Oil and current enter a slewing turret through a rotary union on the slewing axis, and this piece makes the union's upper half turn with the turret. That half is 200 mm across and has a lug 30 mm wide, which reaches out to 135 mm from the axis and stands 30 mm above and below the turret floor's top face. The floor has a 500 mm hole round the axis, and two M12 threads 290 mm from it, 25 mm to each side of the lug's centreline. Allow 200 Nm of seal friction, and leave the union free to find its own centre and height. The place is dry but oily; two are needed a year.

The union has its own bearings, so the arm should push the lug round and do nothing else. A flat fork does that. It is laser-cut from 9.5 mm S355 plate, bolted on the floor, and reaches inward over the hole.

Its slot is 30.5 mm wide, which leaves 0.25 mm on each side of the lug. It is open toward the axis and 5 mm deeper than the lug's end, and the fork's tips stop 8 mm short of the union. So the union can shift a little, and rise or sink, without being strained.

At about 121 mm from the axis, 200 Nm makes 1.7 kN on one prong. The prong is 30 mm wide and is loaded about 19 mm from its root: 31 Nm over 1,400 mm³ is 22 MPa.

The bolts have the harder task, and ordinary ones of class 8.8 would not hold the arm still. The push lies 169 mm inward of them, and they stand only 50 mm apart: 1.65 kN at 169 mm is 280 Nm, which loads each with 5.6 kN. Such a bolt clamps with about 42 kN, which on oily steel, at a friction of 0.1, holds 4.2 kN, so the arm would slip to and fro in its 13.5 mm holes as the turret reverses. Use bolts of class 10.9 on hardened washers, tightened to 120 Nm, and leave the faces of arm and floor bare and degreased: 60 kN at a friction of 0.15 holds 9 kN.

CAD program (CadQuery, mm):

```python
"""Union arm. The origin is on the slewing axis, with the lug toward -x; the turret floor's top face lies at z = -T10 / 2."""

import cadquery as cq

T10 = 9.53
SIDES = (1, -1)
UNION_D = 200
UNION_LUG = (35, 30)
UNION_ARM_X = -290
CLEAR = {3: 3.4, 4: 4.5, 5: 5.5, 6: 6.6, 8: 9, 10: 11, 12: 13.5, 16: 17.5, 20: 22, 24: 26}


def union_arm_bolts():
    return [(UNION_ARM_X, side * 25) for side in SIDES]


tip, half = -UNION_D / 2 - 8, UNION_LUG[1] / 2 + 0.25
back = UNION_ARM_X - 25
slot_end = -UNION_D / 2 - UNION_LUG[0] - 5

slot = (
    cq.Workplane("XY", origin=(slot_end, 0, 0))
    .box(tip - slot_end, 2 * half, 2 * T10, centered=(False, True, True))
)

result = (
    cq.Workplane("XY", origin=(back, 0, 0))
    .box(tip - back, 90, T10, centered=(False, True, True))
    .edges("|Z")
    .fillet(10)
    .cut(slot)
    .faces(">Z")
    .workplane(origin=(0, 0, 0))
    .pushPoints(union_arm_bolts())
    .hole(CLEAR[12])
)
```
